- Outer ring of an outrunner's rotor: carries the magnets and closes their magnetic circuit.
- Datum: the motor's mounting face, z = 0.
- Fourteen magnets, 6.3 mm wide and 1.05 g each, poles alternating, are glued inside from z = 8 to 23. Their outer faces lie at radius 17.22.
- The rotor's aluminium top enters from above with a hollow spigot 34.58 mm across (h7) and 32.2 mm inside, from z = 23.3 to a shoulder at 26.5. The shoulder is 37.5 mm across, and nothing may stand proud of it.
- Motor leads pass underneath, up to z = 2.8.
- Balancing putty needs a place below the magnets.
- Spins at 13,200 rpm and passes on 0.56 N m, at -10 to 35 °C, in damp grass.
- 8,000 needed yearly.

The magnets' flux has to turn through this wall, so it must be steel and as thick as the room allows. The shoulder limits the outside to 37.5 mm, and the steel under its paint to 37.44 mm. The magnets, with 0.03 mm of glue, set the bore at 34.5 mm. That leaves 1.47 mm of wall, which I estimate at 1.9 T: close to saturation, and to be tested.

Spin gives only about 7 MPa of hoop stress. The press on the spigot gives an estimated 110 MPa, under half of S235's yield.

The spigot is 0.08 mm larger than the bore. With H7 here against h7 there, at least 0.03 mm remains, and frost at -10 °C takes 0.011 mm. A 0.3 mm chamfer at the top starts the press.

The ring runs from z = 4.5 to 26.5. Its lowest 3.5 mm is a bare skirt for putty, and it clears the leads by 1.7 mm. It is turned and bored from S235 tube in one chucking, which keeps bore and outside concentric, and painted outside against rust. On steel of 37.5 mm, a 0.03 mm coat would stand that much proud of the shoulder, so the steel is turned to 37.44 mm at most.

Paint outside leaves the bore bare, and damp grass would rust it. Once the magnets are glued in, the steel that still shows between and below them is lacquered, before any putty goes on. The lacquer is thin and is brushed on with the rotor's top down, so that it also runs in behind the top's claws, which reach between the magnets. Any that lands on the magnets' inner faces is wiped off, as they clear the stator by only 0.25 mm.

The part in build123d (millimetres):

```python
"""Flux ring."""

import math
from build123d import *

# CAN_D is the bare steel, at most: 0.03 of paint brings it to the shoulder's 37.5. The bore is lacquered once the magnets are in
CAN_D, CAN_BORE, CAN_Z, CAN_L = 37.44, 34.5, 4.5, 22
LEAD_IN = 0.3


def corners_at(sketch, points):
    return [v for v in sketch.vertices() if any(math.dist((v.X, v.Y), p) < 0.01 for p in points)]


with BuildPart() as ring:
    with BuildSketch(Plane.XZ) as section:
        Polygon((CAN_BORE / 2, CAN_Z), (CAN_D / 2, CAN_Z), (CAN_D / 2, CAN_Z + CAN_L), (CAN_BORE / 2, CAN_Z + CAN_L), align=None)
        chamfer(corners_at(section, [(CAN_BORE / 2, CAN_Z + CAN_L)]), LEAD_IN)
    revolve(axis=Axis.Z)

result = ring.part
```
